- Carries a 50 × 50 mm grating slide, up to 3 mm thick, upright on a spectrometer's prism table.
- Datum: the centre of the table's top face; x runs along the light through the slide.
- The light's centre is 31 mm above the datum at the table's lowest setting, and the slide's middle must reach it.
- Table: two M4 tapped holes at x 19.5, y ±19.5, for thumbscrews with heads 10.5 mm across. The part must come off without tools and shift a few millimetres along x.
- Two posts, 8.5 mm across with M4 studs 5.5 mm long, stand at x 7, y ±19.5. The slide leans on their near side.
- Two spring clips, each held by an M2.5 × 6 screw, press the slide on the posts from the −x side, at y ±19.5.
- Levelling screws may stand 2 mm above the table at (0, 40.5) and (±35, −20).
- 600 a year.

The beam height gives the thickness: 31 mm less half a slide is 6 mm. That also suits the threads, with 5.5 mm of stud in each M4 hole and 1.75 mm of metal above and below the M2.5 holes in the edge.

The foot runs from x −4.5 to 28 and is 51 mm wide, so the slide stands on it along its whole lower edge and the levelling screws stay clear. The clip holes are blind, 6.5 mm of thread, and end short of the post holes.

Two slots, 12 × 4.5 mm, lie over the table's M4 holes. They allow 4 mm of shift toward −x, and 3 mm toward +x, where the posts meet the thumbscrews' heads. That is enough to bring the grating's face over the axis, since with the slots centred the slide stands between x −0.25 and 2.75.

It is milled from 6061-T6 with 1.5 mm corners, and anodised black to keep reflections out of the telescope.

The part in CadQuery (millimetres):

```python
"""Holder foot."""

from math import radians, tan
import cadquery as cq

HOLDER_X = -4.5
HOLDER_L = 32.5
HOLDER_W = 51
HOLDER_T = 6
HOLDER_Y = 19.5
PEG_X = 7
THUMB_X = 19.5
HOLDER_SLOT = (12, 4.5)
CLIP_TAP = 6.5
PITCH = {2: 0.4, 2.5: 0.45, 3: 0.5, 4: 0.7, 5: 0.8, 6: 1, 8: 1.25, 10: 1.5, 12: 1.75}


def tap_hole(d, deep):
    """A blind tapped hole down from z = 0, with the end of its tap drill."""
    core, floor = d - PITCH[d], -deep - 2 * PITCH[d]
    return (
        cq.Workplane("XZ")
        .polyline([
            (0, 0),
            (d / 2, 0),
            (d / 2, -deep),
            (core / 2, -deep),
            (core / 2, floor),
            (0, floor - core / 2 * tan(radians(20))),
        ])
        .close()
        .revolve(360, (0, 0), (0, 1))
    )


THUMBS = [(THUMB_X, side * HOLDER_Y) for side in (1, -1)]
PEGS = [(PEG_X, side * HOLDER_Y) for side in (1, -1)]
CLIP_SEATS = [(HOLDER_X, side * HOLDER_Y, HOLDER_T / 2) for side in (1, -1)]

foot = (
    cq.Workplane("XY", origin=(HOLDER_X + HOLDER_L / 2, 0, 0))
    .box(HOLDER_L, HOLDER_W, HOLDER_T, centered=(True, True, False))
    .edges("|Z")
    .fillet(1.5)
    .faces(">Z")
    .workplane(origin=(0, 0, 0))
    .pushPoints(THUMBS)
    .slot2D(*HOLDER_SLOT)
    .cutThruAll()
    .pushPoints(PEGS)
    .hole(4)
)

clip_hole = tap_hole(2.5, CLIP_TAP).rotate((0, 0, 0), (0, 1, 0), -90)
for seat in CLIP_SEATS:
    foot = foot.cut(clip_hole.translate(seat))

result = foot
```
